At the back of a floor-standing cabinet, in a welded frame of coated steel tube, an upright joins two horizontal rails that are 60 mm deep and 1680 mm apart, and parts two panel bays whose edges lie 60 mm from each other. Measured from the lower rail and seen from the front, cross rails end on its left and right sides at 160 to 260 mm and a shelf rail on its front at 969 to 1069 mm, latch tabs sit on both sides, and an electrical plate on its right side takes two M6 screws at 1132 and 1612 mm, 14 mm forward of the middle. It carries a quarter of a 70 kg shelf and half of the 20 kg plate, about 270 N, in a dry room; 100 are needed a year.

The rails and bays around it call for an upright 60 mm square and 1680 mm long. I saw it from 60 × 60 × 2 mm square tube in S235, which welds to the rest of the frame and is coated with it. Its section is about 454 mm², so 270 N gives 270 / 454 = 0.6 N/mm², and a thicker wall would only add weight.

The electrical plate's M6 screws can't be tapped into the tube, because a 2 mm wall holds just two turns of thread. A loose nut can't be held either, as both ends of the tube are closed by the rails. So the right side has two 9 mm holes for M6 rivet nuts, at 1132 and 1612 mm, 14 mm forward of the middle. Until the nuts are set, the holes also let hot air out while the ends are welded shut.

The part in OpenSCAD (millimetres):

```openscad
// Rear middle post.

$fn = 96;

DEPTH = 960;
HEIGHT = 2000;
POST = 60;
RAIL_H = 100;
TUBE_WALL = 2;
TUBE_R = 4;
FRAME_Z = 118;
ROOF_T = 2;
FRAME_TOP = HEIGHT - ROOF_T;
SILL_Z = FRAME_Z + RAIL_H;
LINTEL_Z = FRAME_TOP - RAIL_H;
PLATE_Z = 1590;
PLATE_SCREWS = [872, 480];
NUT_D = 9;
eps = 0.01;

function span(length) = [-length / 2, length / 2];

function plate_nuts(toward, foot) =
    [for (z = span(PLATE_SCREWS[1]))
        [toward * (DEPTH - POST - PLATE_SCREWS[0]) / 2, PLATE_Z + z - foot]];

module rounded_rectangle(w, h, r) {
    offset(r = r)
        square([w - 2 * r, h - 2 * r], center = true);
}

module box_section(w, h) {
    difference() {
        rounded_rectangle(w, h, TUBE_R);
        rounded_rectangle(w - 2 * TUBE_WALL, h - 2 * TUBE_WALL, TUBE_R - TUBE_WALL);
    }
}

// A hole that goes in against z.
module drill(d, depth) {
    translate([0, 0, -depth - eps])
        cylinder(d = d, h = depth + 2 * eps);
}

w = POST;
length = LINTEL_Z - SILL_Z;
nuts = plate_nuts(-1, SILL_Z);

difference() {
    linear_extrude(height = length)
        box_section(w, POST);
    for (nut = nuts)
        translate([w / 2, nut[0], nut[1]])
            rotate([0, 90, 0])
                drill(NUT_D, TUBE_WALL);
}
```
